- Covers 60 mm of mineral wool on an oven's roof. It rests on a hood 573 mm square and lifts off with the roof.
- Datum: the oven's axis; x right, y back.
- Tubes come through: 40 mm at the centre, 60 mm at (165, 165) and (-165, -165).
- On the roof below, nuts and probes at (0, 213), (-170, 40) and (±26, 97) need a socket spanner up to 24 mm across.
- Eight M5 roof screws at (±235.5, ±120) and (±120, ±235.5) are turned by a hex key from above.
- An earth lug at (-130, 130) points to the rear, with its wire.
- Three M6 spacers for a fan motor clamp the cover, on a 110 mm circle, the first at 30°.
- Warm, dry. 20 a year.

The cover carries nothing but itself, since the fan's load goes down through the spacers. It has to keep the wool in and still let the roof be serviced. A flat 1.52 mm sheet of 304, laser cut, does both.

It is 580 mm square, so it overlaps the hood by 3.5 mm on every side and hides the joint. Tubes get 42 and 63 mm holes, 1 to 1.5 mm clear all round, so a tube that grows or stands slightly off doesn't rub.

The probe and heater holes are 26 mm, for the socket. The roof's screws get only 12 mm, enough for screw head and key, which keeps more of the wool covered. The earth lug has a slot 26 mm wide and 52 long, so its wire can lie flat to the rear. Three 6.6 mm holes take the spacers. The sheet is passivated.

CAD program (CadQuery, mm):

```python
"""Hood top."""

from math import cos, radians, sin
import cadquery as cq

SKIN = 1.52
CLEAR = {3: 3.4, 4: 4.5, 5: 5.5, 6: 6.6, 8: 9}
OVEN = 450
WOOL_T = 60
HOOD = OVEN + 2 * WOOL_T
ROOF_SCREWS = [(a * x, b * y) for x, y in ((235.5, 120), (120, 235.5)) for a in (-1, 1) for b in (-1, 1)]
SOCKET_HOLE = 26
DRIVER_HOLE = 12
FAN_PCD = 110
HEATER_R = 100
HEATER_LEGS = (75, 105)
INLET_D = 40
PT100_AT = (0, 213)
THERMOSTAT_AT = (-170, 40)
ROOF_EARTH = (-130, 130)
EXHAUST_AT = (165, 165)
EXHAUST_D = 60
INTAKE_AT = (-165, -165)


def polar(r, angle, about=(0, 0)):
    return about[0] + r * cos(radians(angle)), about[1] + r * sin(radians(angle))


def circle_of(count, pcd, start=0, about=(0, 0)):
    return [polar(pcd / 2, start + k * 360 / count, about) for k in range(count)]


def cutouts(plate, points, d):
    return plate.cut(cq.Workplane("XY").pushPoints(points).circle(d / 2).extrude(SKIN))


FAN_POSTS = circle_of(3, FAN_PCD, 30)
HEATER_PLACES = [polar(HEATER_R, a) for a in HEATER_LEGS]


def roof_access(plate):
    """Cuts the ways to what stands on the roof into the cover."""
    plate = cutouts(plate, [(0, 0)], INLET_D + 2)
    plate = cutouts(plate, [EXHAUST_AT, INTAKE_AT], EXHAUST_D + 3)
    plate = cutouts(plate, [PT100_AT, THERMOSTAT_AT, *HEATER_PLACES], SOCKET_HOLE)
    plate = cutouts(plate, ROOF_SCREWS, DRIVER_HOLE)
    earth = (
        cq.Workplane("XY")
        .center(ROOF_EARTH[0], ROOF_EARTH[1] + SOCKET_HOLE / 2)
        .slot2D(2 * SOCKET_HOLE, SOCKET_HOLE, 90)
        .extrude(SKIN)
    )
    return plate.cut(earth)


top = (
    cq.Workplane("XY")
    .box(HOOD + 10, HOOD + 10, SKIN, centered=(True, True, False))
    .edges("|Z")
    .fillet(3)
)
top = roof_access(top)
top = cutouts(top, FAN_POSTS, CLEAR[6])

result = top
```
